A fan tray's case, 191 mm wide and 40 high, needs its roof, which must earth on a bay roof at z 40.45 to 40.7 and clear a rib there, 14 wide, 3.5 deep, centred at x −20 and running back from y 27. With x right, y back and z up from the front middle of the case's underside, the neighbours are three fans 40 square and 28 deep at x −74, 21.5 and 74, inlets at y 136, which need screws at x −58, 5.5, 37.5, 58 (z 36) and 58 (z 4); a connector 51.5 wide at x −26.25 with its top at z 20.1; side walls 1 thick with inner faces at x ±94.5, an M3 screw each at y 63.5, z 33, and notches for the roof's tabs at y 12.9 to 20.8 and 96.2 to 107.5, down to z 34.7; a tab of the floor behind the middle fan, at x 33.5 to 43, y 136 to 137, up to z 8; and a front whose 1.2 thick top flange reaches y 10.5, flush at z 40, with M3 screws at y 6.5, x 0 and ±77. We make 5,000 a year and can pay for a press tool.

Channel, pads, domes and a stepped lip all have to be formed, so the press tool is a progressive die. The sheet is 1 mm galvanised steel DX51D, left bare for earthing.

The channel is 4 mm deep with 45 degree walls and clears the rib by 0.95 mm in the lowest bay. A slot ahead of it frees its end for forming. Five pads, 0.4 high, take the rubbing. Six tongues carry domes 1 mm high, which the roof presses in by 0.3 to 0.55 mm.

The front lip steps down 1.2 mm so that the front's flange ends flush. Lip and side flanges have tapped collars, giving 2.1 mm of M3 thread in 1 mm sheet.

The roof stops ahead of the fans, which need the full height. Rear flanges come down between them to reach the five screws. One ends 0.3 mm above the connector; the other runs down to the low screw at x 58.

The part in CadQuery (millimetres):

```python
"""Cover."""

from math import radians, sqrt, tan
import cadquery as cq

WIDTH, DEPTH, HEIGHT = 191, 137, 40
T, FACE_T, R = 1, 1.2, 1  # sheet, the faceplate's sheet, and inside bend radius
BEND = R + T
GAP = 0.3  # between sheet edges
SIDE, MID = WIDTH / 2, HEIGHT / 2
INSIDE = SIDE - T
CHANNEL_X, CHANNEL_W, CHANNEL_DEEP, CHANNEL_Y, CHANNEL_SLOT = -20, 24, 4, 23, 2.5  # the key: it clears a rib in the bay
PAD_X, PAD_Y, PAD_D, PAD_H = (-76.5, -45.5, 19, 49.5, 80), 97, 11, 0.4
FLANGE, JOGGLE, JOGGLE_ANGLE = 10.5, 2.7, 35  # the faceplate's flanges, and the cover's step behind the upper one
LIP_W = 184  # the cover's lip under that flange
TOP_SCREWS = [(x, 6.5) for x in (-77, 0, 77)]
SCREW_D = 3
COLLAR_H = 1.1
FAN = 40
FAN_DEEP = 28
FAN_HOLES = 32
FAN_X, FAN_Y = (-74, 21.5, 74), DEPTH - T
FAN_SCREW_HEAD = 5.8
FAN_SCREW_HOLE = 4.5
FAN_PLAY, FAN_END_PLAY = 0.5, 0.8
WINDOW_Y = FAN_Y - FAN_DEEP - FAN_END_PLAY
TAB = 8
TAB_R = 2
GUIDE_Y = 117  # guides beside the fans; ahead of them the edge stays back on the bend's start
TONGUES = [(a + FAN / 2 + FAN_PLAY, b - FAN / 2 - FAN_PLAY) for a, b in zip(FAN_X, FAN_X[1:])]  # between the fans
LOW, HIGH = MID - FAN_HOLES / 2, MID + FAN_HOLES / 2
FAN_COLUMNS = [x + side * FAN_HOLES / 2 for x in FAN_X for side in (-1, 1)]
COVER_FAN_SCREWS = [(x, HIGH) for x in FAN_COLUMNS[1:5]] + [(FAN_COLUMNS[4], LOW)]
COVER_TABS = [(FLANGE + JOGGLE, 20.5), (96.5, WINDOW_Y)]
COVER_DROP = 5  # of the cover's side tabs and fan guides
LAP_X, LAP_Y, LAP_DROP = INSIDE - GAP / 2, (31.5, COVER_TABS[1][0] - T), 11  # the cover's flanges inside the walls
LAP_SCREWS = [(s, sum(LAP_Y) / 2, HEIGHT - 7) for s in (-1, 1)]
TOP_FINGERS = [(x, 23.5) for x in (-70.5, -45, 0, 25.5, 51, 76.5)]
FINGER_D, FINGER_L, FINGER_NECK, FINGER_ROOT = 5.5, 17, 1.5, 3.6
FINGER_SLOT = T
DOME_D, DOME_R, BOTTOM_DOME = 4, 0.4, 0.6
TOP_DOME = BOTTOM_DOME + PAD_H
CROWN_R = DOME_R + T  # outside, where it leads the dome in at the bay's mouth
BOARD_AT = (sum(TONGUES[0]) / 2, 103, 4)
BOARD_T = 1.6
BOARD_TOP = BOARD_AT[2] + BOARD_T
HEADER_H = 14.5


def outline(*corners):
    """A flat shape from its corners, (u, v) or (u, v, radius)."""
    points = [corner[:2] for corner in corners]
    shape = cq.Sketch().polygon(points + points[:1])
    for u, v, radius in (corner for corner in corners if len(corner) == 3):
        shape = shape.reset().vertices(cq.selectors.NearestToPointSelector((u, v, 0))).fillet(radius)
    return shape.reset()


def patch(u0, u1, v0, v1):
    """A rectangle of the top sheet."""
    return (
        cq.Workplane("XY", origin=(0, 0, HEIGHT - T))
        .moveTo(u0, v0).lineTo(u1, v0).lineTo(u1, v1).lineTo(u0, v1).close()
        .extrude(T)
    )


def bend(plane, u, s, drop):
    """The top sheet's edge turned down, seen from its end: the wall's outside is at u and faces s."""
    c = sqrt(0.5)
    return (
        plane.moveTo(u - s * BEND, HEIGHT)
        .threePointArc((u - s * BEND * (1 - c), top + BEND * c), (u, top))
        .lineTo(u, HEIGHT - drop)
        .lineTo(u - s * T, HEIGHT - drop)
        .lineTo(u - s * T, top)
        .threePointArc((u - s * (BEND - R * c), top + R * c), (u - s * BEND, HEIGHT - T))
        .close()
    )


def finger_slot():
    """Round a tongue whose dome lies at the origin."""
    shape = cq.Sketch()
    for grow, mode in ((FINGER_SLOT, "a"), (0, "s")):
        head, neck, root = (size / 2 + grow for size in (FINGER_D, FINGER_NECK, FINGER_ROOT))
        shape = shape.circle(head, mode=mode).polygon(
            [(-neck, 0), (neck, 0), (neck, FINGER_D / 2), (root, FINGER_L), (-root, FINGER_L), (-neck, FINGER_D / 2), (-neck, 0)],
            mode=mode,
        )
    return shape


def dome(height, radius):
    """An emboss with walls at 45 degrees, rounded over its top."""
    cone = cq.Solid.makeCone(DOME_D / 2, DOME_D / 2 - height, height)
    return cq.Workplane(obj=cone).faces(">Z").edges().fillet(radius).val()


def embosses(z, radius):
    """The rubbing pads and the fingers' domes, standing on z."""
    level = cq.Workplane("XY", origin=(0, 0, z))
    pad = cq.Solid.makeCone(PAD_D / 2, PAD_D / 2 - PAD_H, PAD_H)
    tip = dome(TOP_DOME, radius)
    pads = level.pushPoints([(x, PAD_Y) for x in PAD_X]).eachpoint(lambda loc: pad.moved(loc), True)
    tips = level.pushPoints(TOP_FINGERS).eachpoint(lambda loc: tip.moved(loc), True)
    return pads.add(tips)


edge, flat, end, top = INSIDE - GAP, SIDE - BEND, DEPTH - BEND, HEIGHT - BEND
(a, b), (c, d) = TONGUES
rim = CHANNEL_W / 2 + 1
left, right = CHANNEL_X - rim, CHANNEL_X + rim

cover = patch(-flat, flat, FLANGE + JOGGLE, WINDOW_Y)
cover = cover.union(patch(-edge, edge, COVER_TABS[0][1] + T, LAP_Y[0] - T))
for s in (-1, 1):
    cover = cover.cut(patch(s * (LAP_X - BEND), s * SIDE, LAP_Y[0] - T, LAP_Y[1] + T))
for x0, x1 in TONGUES:
    cover = cover.union(patch(x0 + BEND, x1 - BEND, WINDOW_Y, end))
sheet = cq.Workplane("XY", origin=(0, 0, HEIGHT - T))
cover = cover.cut(
    sheet.placeSketch(
        outline((left, end), (left, CHANNEL_Y - CHANNEL_SLOT, 1), (right, CHANNEL_Y - CHANNEL_SLOT, 1), (right, end))
    ).extrude(T)
)
cover = cover.cut(sheet.pushPoints(TOP_FINGERS).placeSketch(finger_slot()).extrude(T))

# Key channel, rubbing pads and the fingers' domes
wall, floor, low = CHANNEL_W / 2, CHANNEL_W / 2 - CHANNEL_DEEP, HEIGHT - CHANNEL_DEEP
miter = T / 2 * tan(radians(45 / 2))
for s in (-1, 1):
    half = outline(
        (CHANNEL_X, low),
        (CHANNEL_X + s * (floor - miter), low, 1.5 * T),
        (CHANNEL_X + s * (wall - miter), HEIGHT, 2.5 * T),
        (CHANNEL_X + s * rim, HEIGHT),
        (CHANNEL_X + s * rim, HEIGHT - T),
        (CHANNEL_X + s * (wall + miter), HEIGHT - T, 1.5 * T),
        (CHANNEL_X + s * (floor + miter), low - T, 2.5 * T),
        (CHANNEL_X, low - T),
    )
    cover = cover.union(cq.Workplane("XZ", origin=(0, end, 0)).placeSketch(half).extrude(end - CHANNEL_Y))
cover = cover.union(embosses(HEIGHT, CROWN_R)).cut(embosses(HEIGHT - T, DOME_R))

# The front lip steps down under the faceplate
lip, run, skew = HEIGHT - FACE_T, FACE_T / tan(radians(JOGGLE_ANGLE)), T * tan(radians(JOGGLE_ANGLE / 2))
ramp = FLANGE + skew
step = outline(
    (BEND + GAP, lip), (ramp, lip, R), (ramp + run, HEIGHT, BEND), (FLANGE + JOGGLE, HEIGHT), (FLANGE + JOGGLE, HEIGHT - T),
    (ramp + run + skew, HEIGHT - T, R), (ramp + skew, lip - T, BEND), (BEND + GAP, lip - T),
)
cover = cover.union(cq.Workplane("YZ").placeSketch(step).extrude(LIP_W / 2, both=True))

# Side tabs, side flanges and fan guides
for x, s, y0, y1, drop in [
    *[(s * SIDE, s, *span, COVER_DROP) for s in (-1, 1) for span in COVER_TABS],
    *[(s * LAP_X, s, *LAP_Y, LAP_DROP) for s in (-1, 1)],
    *[(x, s, GUIDE_Y, end - T, COVER_DROP) for tongue in TONGUES for x, s in zip(tongue, (-1, 1))],
]:
    cover = cover.union(bend(cq.Workplane("XZ", origin=(0, y1, 0)), x, s, drop).extrude(y1 - y0))

# Rear flanges: over the connector, and between the right-hand fans
for x0, x1 in ((a + BEND, left), (right, b - BEND), (c + BEND, d - BEND)):
    cover = cover.union(bend(cq.Workplane("YZ", origin=(x0, 0, 0)), DEPTH, 1, BEND + T).extrude(x1 - x0))


def lug(x, s):
    """Round a fan's upper corner, from the bend outward and down."""
    tip = x + s * (FAN_PLAY + TAB)
    return [(x - s * BEND, top), (x - s * BEND, top - T), (x, top - T), (x + s * 1.5, HEIGHT), (tip, HEIGHT, TAB_R),
            (tip, HEIGHT - TAB, TAB_R), (x + s, HEIGHT - TAB, 1)]


sill, notch, foot = BOARD_TOP + HEADER_H + GAP, HEIGHT - CHANNEL_DEEP - T, d + FAN_PLAY + TAB
for plate in (
    outline(*lug(a, -1), (a - 1, sill, TAB_R), (b + 1, sill, TAB_R), *lug(b, 1)[::-1],
            (right, top), (right, notch), (left, notch), (left, top)),
    outline(*lug(c, -1), (c - 1, TAB + 2), (c + T + GAP, TAB + GAP), (c + T + GAP, 0, 1), (foot, 0, TAB_R), (foot, TAB, TAB_R),
            (d + 1, TAB, 1), *lug(d, 1)[::-1]),
):
    cover = cover.union(cq.Workplane("XZ", origin=(0, DEPTH, 0)).placeSketch(plate).extrude(T))

# Tapped collars in the lip and the side flanges
for face, points, s in [
    (cq.Workplane("XY", origin=(0, 0, lip)), TOP_SCREWS, 1),
    *[(cq.Workplane("YZ", origin=(s * LAP_X, 0, 0)), [(y, z)], s) for s, y, z in LAP_SCREWS],
]:
    depth = -s * (T + COLLAR_H)
    cover = cover.union(face.pushPoints(points).circle((SCREW_D + T) / 2).extrude(depth))
    cover = cover.cut(face.pushPoints(points).circle(SCREW_D / 2).extrude(depth))

cover = (
    cover.copyWorkplane(cq.Workplane("ZX", origin=(0, DEPTH, 0)))
    .pushPoints([(z, x) for x, z in COVER_FAN_SCREWS])
    .cskHole(FAN_SCREW_HOLE, FAN_SCREW_HEAD, 90, depth=T)
)

result = cover
```
